Anglers open this cover on a boat's deck to change the battery, often in rain and with cold hands. Heights are above the deck; the datum is the opening's centre.

- Raised edge round the opening: 69 x 89 mm outside, 5.5 mm high, 2.3 mm thick; the longer side lies fore and aft.
- Seal: a foam ring, 72.7 x 92.7 mm outside, 6 mm wide and 3 mm thick, stuck inside the cover. Squeeze it by about a third. Of two cross bars of the same foam, one presses on the battery, whose top, with its strap, is level with the raised edge.
- Fixing points: M4 threads 47.5 mm to port and starboard, on pads 1 mm high, for knurled thumb screws with 8 mm shanks.
- The cover may go on either way round.
- Another deck fitting starts 56 mm aft of the datum.
- 20,000 a year.

The cover is a shallow ABS box with 2 mm walls, 78 x 98 mm and symmetrical end to end, so it can't be fitted the wrong way round.

Its roof sets the seal. The underside is 7.5 mm above the deck, and 3 mm of foam hangs to 4.5 mm. The raised edge stands at 5.5 mm, so the foam is squeezed by 1 mm, a third of its thickness. The cross bar over the battery is squeezed by the same amount.

The side walls reach down to 1 mm above the deck and overlap the raised edge by 4.5 mm, so rain has to turn upward before it meets the foam. The ears, 2.4 mm thick, rest on the threaded pads. The screws therefore stop against solid plastic, and a strong hand can't crush the seal. Their holes are 4.5 mm.

The walls slope by 3° to leave the mould, and the top edge is rounded.

The model, in CadQuery:

```python
"""Hatch."""

import cadquery as cq

THIN = 2.0  # walls and roof
HATCH_W = 78
HATCH_L = 98
HATCH_H = 9.5
EAR_X = 47.5
EAR_Z = 1


def both(x, y):
    return [(x, y), (-x, y)]


def hatch_body(inset=0):
    face = (
        cq.Sketch()
        .rect(HATCH_W - 2 * inset, HATCH_L - 2 * inset)
        .vertices()
        .fillet(6 - inset)
    )
    return (
        cq.Workplane("XY", origin=(0, 0, EAR_Z))
        .placeSketch(face)
        .extrude(HATCH_H - inset - EAR_Z, taper=3)
        .faces(">Z")
        .edges()
        .fillet(2.4 - inset)
    )


def make_hatch():
    ears = (
        cq.Workplane("XY", origin=(0, 0, EAR_Z))
        .slot2D(2 * EAR_X + 11, 11)
        .extrude(2.4, taper=3)
    )
    holes = cq.Workplane("XY").pushPoints(both(EAR_X, 0)).circle(4.5 / 2).extrude(HATCH_H)
    return hatch_body().union(ears).cut(hatch_body(THIN)).cut(holes)


result = make_hatch()
```
